- Wheel rim for a 1:10 car; 4 a year. Datum: the wheel's middle plane, outward positive.
- Tyre: 66 x 29, foam-filled, for rims 52 in diameter and 26 wide; two beads 2.5 wide on a 48 seat, glued.
- Drive: hexagon 12 across flats, from 0.9 to 5.9, on an M4 stud that ends at 14.5; washer 9 diameter, nut 5 high.
- Hub inside: 17 diameter, up to 0.5.
- Steering: the wheel turns 30 degrees about an upright axis at -14.5. A suspension arm's end, 24 wide and 8 thick, 16 below the axle, then comes into the rim's inner mouth. With the wheel straight, its rounded tip lies at -16.5.
- Loads: 11 N weight, 0.62 Nm drive, and a knock of 100 N on the front of the rim.

Four rims pay for no mould, and the beads need undercut channels, so the rims are sintered in PA12.

Each bead sits on the 48 seat, between a flange and a rib of 51. The channel is as wide as the bead, so the tyre can't creep sideways before the glue sets. The foam rests between the two ribs. Under the seats the wall is 1.5.

The web lies toward the outer face, which leaves the inside free for the hub and the steering. The inner mouth flares by 2.8 over its last 3.2 mm, to pass the arm at full lock.

A hexagonal recess of 12.2 takes the drive: 0.62 Nm is only about 100 N at a 6 mm radius. The nut clamps 2.6 mm of web against the hexagon. Six spokes, each about 6 wide, carry the rim, with windows between them to save mass.

CAD program (CadQuery, mm):

```python
"""Rim."""

from math import sqrt
import cadquery as cq

TRACK = 171
KINGPIN_X = 71
LEAD_IN = 0.3
HUB_OUT = 15
HEX_AF = 12
HEX_BOSS = 0.4
HEX_T = 5
WEB_IN = HUB_OUT + HEX_BOSS + HEX_T
WEB_OUT = 23
STUB_THREAD = 4
RIM_D, RIM_W, RIM_WALL, SPOKES = 52, 26, 1.5, 6  # 1:10 touring rim, over its flanges
BEAD_D, BEAD_W, RIM_FLANGE, RIM_FLANGE_FOOT, RIB_D, RIB_W = 48, 2.5, 2, 3.7, 51, 1.2  # each bead is glued into a channel between flange and rib
RIM_MIDDLE, RIM_MOUTH = TRACK / 2 - KINGPIN_X, (2.8, 3.2)  # the inner mouth flares, to clear the arm at full lock

BEAD_OUT = RIM_W / 2 - RIM_FLANGE_FOOT
BEAD_IN = BEAD_OUT - BEAD_W
BEAD_SEAT = [(BEAD_D / 2, BEAD_IN), (BEAD_D / 2, BEAD_OUT), (RIM_D / 2, RIM_W / 2 - RIM_FLANGE), (RIM_D / 2, RIM_W / 2)]
RIM_RIB = [(BEAD_D / 2, BEAD_IN - RIB_W), (RIB_D / 2, BEAD_IN - RIB_W), (RIB_D / 2, BEAD_IN)]


def across_wheel(half, middle=0):
    """The corners of the inner side and of the outer, which is given from the middle outward."""
    return [*[(r, middle - z) for r, z in reversed(half)], *[(r, middle + z) for r, z in half]]


def make_rim():
    """z = 0 on the kingpin, the upright axis of steering; the wheel's middle plane lies at z = 14.5, and +z points outward."""
    inside, near, far = BEAD_D / 2 - RIM_WALL, RIM_MIDDLE - RIM_W / 2, RIM_MIDDLE + RIM_W / 2
    profile = [(0, HUB_OUT + 1), (8.6, HUB_OUT + 1), (9.6, WEB_IN - 1), (inside, WEB_IN + 2), (inside, near + RIM_MOUTH[1]), (inside + RIM_MOUTH[0], near),
               *across_wheel([*RIM_RIB, *BEAD_SEAT], RIM_MIDDLE), (inside + 2, far), (inside, far - 1.5), (7.5, WEB_OUT + 1.5), (6.5, WEB_OUT), (0, WEB_OUT)]
    rim = cq.Workplane("XZ").polyline(profile).close().revolve(360, (0, 0, 0), (0, 1, 0))

    outline = (
        cq.Sketch()
        .polygon([(10.5, -2.6), (inside - 2.6, -8.2), (inside - 0.9, 0), (inside - 2.6, 8.2), (10.5, 2.6), (10.5, -2.6)])
        .vertices("<X").fillet(1.5).reset()
        .vertices("<Y or >Y").fillet(2).reset()
        .vertices(">X").fillet(16).reset()
    )
    window = cq.Workplane("XY", origin=(0, 0, HUB_OUT)).placeSketch(outline).extrude(far - HUB_OUT)
    for k in range(SPOKES):
        rim = rim.cut(window.rotate((0, 0, 0), (0, 0, 1), 360 * k / SPOKES))

    hexagon = cq.Workplane("XY", origin=(0, 0, HUB_OUT)).polygon(6, 2 * (HEX_AF + 0.2) / sqrt(3)).extrude(WEB_IN - HUB_OUT)
    bore = cq.Workplane("XY").circle((STUB_THREAD + 0.2) / 2).extrude(40)
    return (
        rim.cut(hexagon)
        .cut(bore)
        .edges(cq.selectors.NearestToPointSelector((0, 0, WEB_IN)))
        .chamfer(LEAD_IN)
    )


result = make_rim()
```
